Output piece of the drive that rolls a robot's hip: it passes torque from the gear carrier to the moving link and gives the seal its running surface.

All levels are from the front face of the output bearing, forward positive.
- Bearing 60 × 76 × 8, behind 0. Its inner ring must be clamped against the carrier, not pressed.
- Carrier: 60 across inside the ring, its face at −1.5. Two 6 mm dowels on a 50 circle stand out to 17. Eight M5 threads lie on the same circle, 28 and 55 degrees from the dowels' line in each quarter; the link's screws reach them.
- Seal for a 65 mm shaft, from 0 to 4, in a fixed cap whose front is at 4.
- Fixed plate that holds the drive: before the cap, from 4 to 12, with a bore of 68 round this piece.
- Link: flat face at 13, with a bore of 36, 3.5 deep, to centre it.
- Peak 180 N m, and 2.4 kN radially at the bearing.

100 a year.

Everything here is concentric, so the piece is turned from 7075 and then drilled. A rim 65 across runs from 0 to 13. Its rear part is the seal's track. Bare 7075 is too soft for that, since grit under the lip would groove it, so the piece is hard-anodised and its track polished; the sizes given hold after coating. The rim passes through the fixed plate with 1.5 mm all round, and its front face carries the link 1 mm clear of that plate.

Behind the rim a 59.96 spigot enters the bearing by 1.4 mm. It ends 0.1 short of the carrier, so the link's eight screws press the rim on the bearing's inner ring and clamp it.

A pilot of 35.96, 3 high, centres the link. The screws pass through 5.5 mm holes.

If friction gave nothing, the dowels would carry the torque alone, straight through to the link: 180 / 0.05 = 3.6 kN each, or 127 MPa of shear. The flange's holes steady them over 14.4 mm. A 28 mm bore removes metal that no load needs and leaves a 4 mm wall in the pilot.

The part in build123d (millimetres):

```python
"""Medium flange."""

import math
from dataclasses import dataclass
from build123d import *

PLAY = 0.04  # off a pilot or a bonded shaft
NIP = 0.1  # stays open beside a crossed roller ring, so that the screws clamp the ring; its seats are h5 and H7
LEAD = 0.5  # lead-in chamfer
CLEAR = {2: 2.2, 2.5: 2.9, 3: 3.4, 4: 4.5, 5: 5.5, 6: 6.6, 8: 9}
X, Y, Z = Vector(1, 0, 0), Vector(0, 1, 0), Vector(0, 0, 1)
SPIGOT = 1.5  # pilots between housing, end shield and cover
PILOT_H = 3
ROTOR_BEARING_W = 5
SHIELD_T = 7.5
COVER_H = 13
SHIELD_BOSS = 2.5  # holds the floating bearing
HEAVY_FRONT = 5  # level of the front of a heavy output ring


@dataclass(frozen=True)
class Motor:
    """What drives of one motor diameter share."""
    name: str
    od: float
    stator_od: float
    winding_od: float
    rotor: tuple  # bore, outside
    bearing: tuple  # name, bore, outside, inner ring's outside
    sun_shank: tuple  # diameter, and the length that is pressed into the rotor shaft
    hub_holes: tuple  # circle and diameter of six holes that lighten the shaft's disc
    screw: float
    screw_circle: float
    screw_angles: tuple
    cover_bore: float
    window: float
    board_d: float
    board_screw: float
    board_circle: float
    board_angles: tuple
    pin_d: float
    pin_circle: float
    pin_angles: tuple  # thermistor, U, V, W, thermistor
    plug_pins: int
    socket_offset: float  # of the two sockets, from the middle of the window
    socket_x: float  # of their first row of pins
    kin: str = ""  # the size whose wave spring and encoder rod it shares


MOTOR_100 = Motor("Leg", od=100, stator_od=88, winding_od=80, rotor=(56, 66), bearing=("6802", 15, 24, 17.9), sun_shank=(10, 16),
                  hub_holes=(36, 14), screw=3, screw_circle=94, screw_angles=(45, 135, 225, 315), cover_bore=88, window=48,
                  board_d=82, board_screw=2.5, board_circle=74, board_angles=(55, 120, 240, 305),
                  pin_d=2, pin_circle=74, pin_angles=(140, 160, 180, 200, 220), plug_pins=12, socket_offset=11.7, socket_x=30)


@dataclass(frozen=True)
class Drive:
    """One size of drive. Its output looks along +Z and its sockets along +X; z = 0 is the front of its cap."""
    name: str
    motor: Motor
    od: float
    bolt: float
    bolt_circle: float
    case_angles: tuple  # screws that close the unit
    mount_angles: tuple  # screws that hold it in its link
    case_screw: float
    engage: float
    bearing: tuple  # crossed roller: bore, outside, width; the reducer has these seats also where a hub takes its place
    seal: tuple  # bore, outside, width
    proud: float  # output flange above the cap
    pilot: float
    out_bolt: float
    out_circle: float
    out_angles: tuple  # two dowels stand at 0 and 180
    dowel: float
    gear_bore: float
    gear_od: float
    lug_d: float
    lug_angles: tuple
    gear_length: float
    sun_d: float
    carrier_t: float
    stages: tuple  # face widths of the second and the first stage
    wall: float
    stack: float
    torque: tuple  # the motor's, rated and peak, N m
    grams: tuple  # stator, rotor, ring gear, carrier, sun, output bearing, heavy ring
    heavy: tuple = ()  # where a link hangs on one ring alone: the heavier crossed roller ring that takes the place of cap and bearing
    retainer: tuple = ()  # side, bore, and half the pitch of its screws
    waist: tuple = ()  # turned into the housing: diameter, and both ends from the housing's front
    planets: int = 3

    clamp_d = property(lambda d: d.heavy[0] + 7)  # of the boss that clamps the heavy ring's inner half
    lip_d = property(lambda d: d.heavy[1] - 10)  # inside what clamps its outer half
    retainer_screws = property(lambda d: [(u * d.retainer[2], v * d.retainer[2]) for u in (-1, 1) for v in (-1, 1)])

    # Levels along the axis, from the front to the back
    bearing_back = property(lambda d: -d.seal[2] - d.bearing[2])
    carrier_face = property(lambda d: -d.seal[2] - SPIGOT)
    cap_back = property(lambda d: d.bearing_back - 1)
    gear_back = property(lambda d: d.cap_back - d.gear_length)
    sun_back = property(lambda d: d.gear_back + 0.5)
    step = property(lambda d: d.gear_back - 9.5)
    wall_back = property(lambda d: d.gear_back - d.wall)
    stack_front = property(lambda d: d.wall_back - 3.5)
    stack_back = property(lambda d: d.stack_front - d.stack)
    shield_front = property(lambda d: d.stack_back - 3.5)
    housing_back = property(lambda d: d.shield_front - SPIGOT)
    magnet_front = property(lambda d: d.shield_front - ROTOR_BEARING_W)
    rear_bearing = property(lambda d: d.magnet_front + SHIELD_BOSS)
    heavy_back = property(lambda d: HEAVY_FRONT - d.heavy[2])
    shield_back = property(lambda d: d.housing_back - SHIELD_T)
    back = property(lambda d: d.shield_back - COVER_H)
    rod_length = property(lambda d: d.carrier_face - 1 - d.magnet_front)
    ratio = property(lambda d: round((1 + d.gear_bore / d.sun_d) ** 2, 1))


SIX_OF_EIGHT = (45, 90, 135, 225, 270, 315)
MEDIUM = Drive("Medium", MOTOR_100, od=100, bolt=5, bolt_circle=88, case_angles=(0, 180), mount_angles=SIX_OF_EIGHT,
               case_screw=16, engage=9, bearing=(60, 76, 8), seal=(65, 73, 4), proud=9, pilot=36,
               out_bolt=5, out_circle=50, out_angles=(28, 55, 125, 152, 208, 235, 305, 332), dowel=6,
               gear_bore=74, gear_od=80, lug_d=8, lug_angles=(22.5, 112.5, 202.5, 292.5), gear_length=19.5, sun_d=20, carrier_t=4,
               stages=(9, 5), wall=6, stack=18, torque=(3, 9.1), grams=(390, 130, 122, 320, 24, 90, 350), heavy=(70, 100, 13),
               waist=(87, 14, 26))
AXES = {"x": X, "y": Y, "z": Z}


def at(axis, level):
    """A sketch plane across an axis. Its coordinates are (y, z), (x, z) or (x, y)."""
    return {"x": Plane.YZ.offset(level), "y": Plane.XZ.offset(-level), "z": Plane.XY.offset(level)}[axis]


def spot(axis, level, point):
    return at(axis, level).from_local_coords(point)


def ring(circle, angles, turn=0, centre=(0, 0)):
    """Points on a bolt circle."""
    return [(centre[0] + circle / 2 * math.cos(math.radians(a + turn)),
             centre[1] + circle / 2 * math.sin(math.radians(a + turn))) for a in angles]


def contour(corners, mode=Mode.ADD):
    """Sketches a polygon; a third number rounds that corner."""
    face = Face(Wire.make_polygon([c[:2] for c in corners]))
    for u, v, *radius in corners:
        if radius:
            face = face.fillet_2d(radius[0], [face.vertices().sort_by_distance((u, v, 0))[0]])
    add(face, mode=mode)


def rods(axis, start, end, points, d):
    way = AXES[axis] * math.copysign(1, end - start)
    return [Solid.make_cylinder(d / 2, abs(end - start), Plane(spot(axis, start, p), z_dir=way)) for p in points]


def holes(axis, mouth, end, points, d, lead=0):
    """Holes from the level of their mouth to that of their end, with a chamfer if lead is given."""
    add(rods(axis, mouth, end, points, d), mode=Mode.SUBTRACT)
    if lead:
        way = AXES[axis] * math.copysign(1, end - mouth)
        add([Solid.make_cone(d / 2 + lead, d / 2, lead, Plane(spot(axis, mouth, p), z_dir=way)) for p in points], mode=Mode.SUBTRACT)


def turned(profile):
    """Revolves (diameter, z) corners about Z; a third number chamfers that corner."""
    corners, points = [Vector(c[0] / 2, c[1]) for c in profile], []
    for k, corner in enumerate(corners):
        neighbours = (corners[k - 1], corners[(k + 1) % len(corners)])
        points += [corner + (n - corner).normalized() * profile[k][2] for n in neighbours] if profile[k][2:] else [corner]
    with BuildSketch(Plane.XZ) as sketch:
        contour([(p.X, p.Y) for p in points])
    revolve(sketch.sketch, Axis.Z)


def out_points(d, turn=0, centre=(0, 0)):
    return ring(d.out_circle, d.out_angles, turn, centre)


def output_piece(d, front, rim):
    """What sits on the carrier's dowels: a pilot, a face at front, and the corners of its rim back to the carrier."""
    bore = d.pilot - 8 if d.pilot > 20 else 0
    with BuildPart() as part:
        turned([(bore, d.proud + PILOT_H), (d.pilot - PLAY, d.proud + PILOT_H, LEAD), (d.pilot - PLAY, front), *rim, (bore, rim[-1][1])])
        holes("z", d.proud, d.carrier_face, out_points(d), CLEAR[d.out_bolt])
        holes("z", d.proud, d.carrier_face, ring(d.out_circle, (0, 180)), d.dowel)
    return part.part


d = MEDIUM

spigot = d.bearing[0] - PLAY

result = output_piece(d, d.proud, [(d.seal[0], d.proud, 0.3), (d.seal[0], -d.seal[2], 0.3), (spigot, -d.seal[2]), (spigot, d.carrier_face + NIP, 0.3)])
```
